The torch of a welding robot bolts to this rotating end piece, and the torch cable runs through its middle in an insulating liner of 54 mm outside diameter. Datum is the torch's face. The torch needs six M4 threads on a 66 mm circle and a 4 mm dowel on the same circle, 150 degrees from one of them.

Behind, a crossed roller bearing of 70 x 86 x 8 mm sits from 14.5 to 22.5 mm; its maker asks for a 73.5 mm shoulder. A ring gear follows on the same 70 mm seat, with four M3 threads on a 62 mm circle and a 3 mm dowel hole on the same circle, seen from the torch 15 degrees clockwise from one of them, and must clamp the bearing's inner ring. A fixed guard ring with an 80 mm bore surrounds the first 13 mm, bar the outermost 3. A 3 mm pin comes in through it to set the zero position, 6.5 mm from the datum and, seen on the torch's face, 105.2 degrees anticlockwise from the torch's dowel. The load is 8 kg centred 100 mm out, with 18 Nm of twist at peak. Output is 400 a year.

Bearing and gear must run true to each other, so both sit on one ground spigot of 70 mm. C45 gives the M4 threads a long life through torch changes, and hollow bar saves boring out the 54 mm passage. The piece is turned, drilled, ground on the spigot and blackened.

The rim is 78 mm across, 1 mm clear of the guard, and 12 mm thick, which holds threads 8 mm deep. Then come the 73.5 mm shoulder and the spigot, which ends at 25.5 mm, 3 mm past the bearing for the gear to centre on.

Four M3 screws pass right through from the torch's face, with their heads sunk 6.5 mm, and pull the gear against the bearing's ring. At peak each carries 18 / (4 × 0.031) = 145 N. A 3 mm hole in the rim takes the pin that sets the zero position.

The part in CadQuery (millimetres):

```python
"""Tool flange. Its axis is z; the torch's face, the datum, lies at z = -106 and looks toward -z."""

import math
import cadquery as cq

X, Y, Z = cq.Vector(1, 0, 0), cq.Vector(0, 1, 0), cq.Vector(0, 0, 1)
WRIST_OFFSET, FLANGE_DROP = 82, 106
LEAD = 0.5
PITCH = {3: 0.5, 4: 0.7, 5: 0.8, 6: 1, 8: 1.25, 12: 1.5, 16: 1.5, 20: 1.5}
CLEAR = {3: 3.4, 4: 4.5, 5: 5.5, 6: 6.6, 8: 9, 12: 14}
RING_UNDER = -93
FLANGE_D, FLANGE_BORE, FLANGE_CIRCLE = 78, 54, 66
FLANGE_BEARING, FLANGE_SHOULDERS, BEARING_SUNK = (70, 86, 8), (73.5, 82.5), 1.5  # RA7008, and the shoulders that its maker asks
MODULE = 0.8
RING_TEETH = 100
IDLER_TEETH = 54
PINION_TEETH = 17
PINION_Y = 32


def heading(a, b):
    return math.degrees(math.atan2(b.y - a.y, b.x - a.x))


def meet(a, ra, b, rb):
    """Where two circles cross, to the left of the line from a to b."""
    way = (b - a).normalized()
    reach = (ra**2 - rb**2 + (b - a).Length ** 2) / (2 * (b - a).Length)
    return a + way * reach + Z.cross(way) * math.sqrt(ra**2 - reach**2)


def bored(d, depth, drill, drill_depth, over=0.5):
    """The tool for a stepped hole with a drill point, down from the origin."""
    point = drill / 2 / math.tan(math.radians(59))
    return (
        cq.Workplane("XZ")
        .polyline([
            (0, over), (d / 2, over), (d / 2, -depth),
            (drill / 2, -depth), (drill / 2, -drill_depth), (0, -drill_depth - point),
        ])
        .close()
        .revolve(360, (0, 0, 0), (0, 1, 0))
    )


def tapped(d, depth):
    return bored(d, depth, round(d - PITCH[d], 1), depth + 2 * PITCH[d])


def reamed(d, depth):
    return bored(d, depth, d - 0.2, depth + 1)


def dowel_length(d):
    return max(2 * d, 8)


def dowel_hole(d):
    """For one half of a dowel."""
    return reamed(d, dowel_length(d) / 2 + 0.5)


RING_CENTRE, PINION_AT = X * -WRIST_OFFSET, Y * PINION_Y
IDLER_AT = meet(RING_CENTRE, MODULE * (RING_TEETH + IDLER_TEETH) / 2, PINION_AT, MODULE * (IDLER_TEETH + PINION_TEETH) / 2)
BEARING_UNDER = RING_UNDER + BEARING_SUNK
BEARING_TOP = BEARING_UNDER + FLANGE_BEARING[2]
LIP_END = RING_UNDER - 10
TWIST_ORIGIN, TWIST_ORIGIN_Z = 45, LIP_END + 3.5  # a 3 mm pin, through the guard ring into the flange's rim
IDLER_TURN = heading(IDLER_AT, PINION_AT) + 180 / IDLER_TEETH
RING_TURN = (heading(RING_CENTRE, IDLER_AT) - (180 - (heading(IDLER_AT, RING_CENTRE) - IDLER_TURN) * IDLER_TEETH) / RING_TEETH) % (360 / RING_TEETH)
SPIGOT_TOP = BEARING_TOP + 3
SHOULDER_RING = FLANGE_SHOULDERS[0] / 2
FLANGE = [
    (FLANGE_BORE / 2, -FLANGE_DROP), (FLANGE_D / 2, -FLANGE_DROP),
    (FLANGE_D / 2, RING_UNDER - 1), (SHOULDER_RING, RING_UNDER - 1),
    (SHOULDER_RING, BEARING_UNDER), (FLANGE_BEARING[0] / 2, BEARING_UNDER),
    (FLANGE_BEARING[0] / 2, SPIGOT_TOP), (FLANGE_BORE / 2, SPIGOT_TOP),
]

flange = (
    cq.Workplane("XZ")
    .polyline(FLANGE)
    .close()
    .revolve(360, (0, 0, 0), (0, 1, 0))
    .faces("<Z or >Z")
    .edges()
    .chamfer(LEAD)
)

# gear screws and the seats of their heads
gear_bolts = cq.Workplane("XY", origin=(0, 0, -FLANGE_DROP)).polarArray(31, 15, 360, 4)
flange = flange.cut(gear_bolts.circle(CLEAR[3] / 2).extrude(SPIGOT_TOP + FLANGE_DROP + 1))
flange = flange.cut(gear_bolts.circle(6 / 2).extrude(6.5))

# torch mount
mount = tapped(4, 8).rotate((0, 0, 0), (1, 0, 0), 180).translate((FLANGE_CIRCLE / 2, 0, -FLANGE_DROP))
for k in range(6):
    flange = flange.cut(mount.rotate((0, 0, 0), (0, 0, 1), 60 * k))

# torch dowel
torch_dowel = reamed(4, 6).rotate((0, 0, 0), (1, 0, 0), 180).translate((FLANGE_CIRCLE / 2, 0, -FLANGE_DROP))
flange = flange.cut(torch_dowel.rotate((0, 0, 0), (0, 0, 1), 150))

# gear dowel
gear_dowel = dowel_hole(3).translate((31, 0, SPIGOT_TOP))
flange = flange.cut(gear_dowel.rotate((0, 0, 0), (0, 0, 1), 30))

# origin pin
origin_pin = reamed(3, 3.5).rotate((0, 0, 0), (0, 1, 0), 90).translate((FLANGE_D / 2, 0, TWIST_ORIGIN_Z))
flange = flange.cut(origin_pin.rotate((0, 0, 0), (0, 0, 1), TWIST_ORIGIN - RING_TURN))

result = flange
```
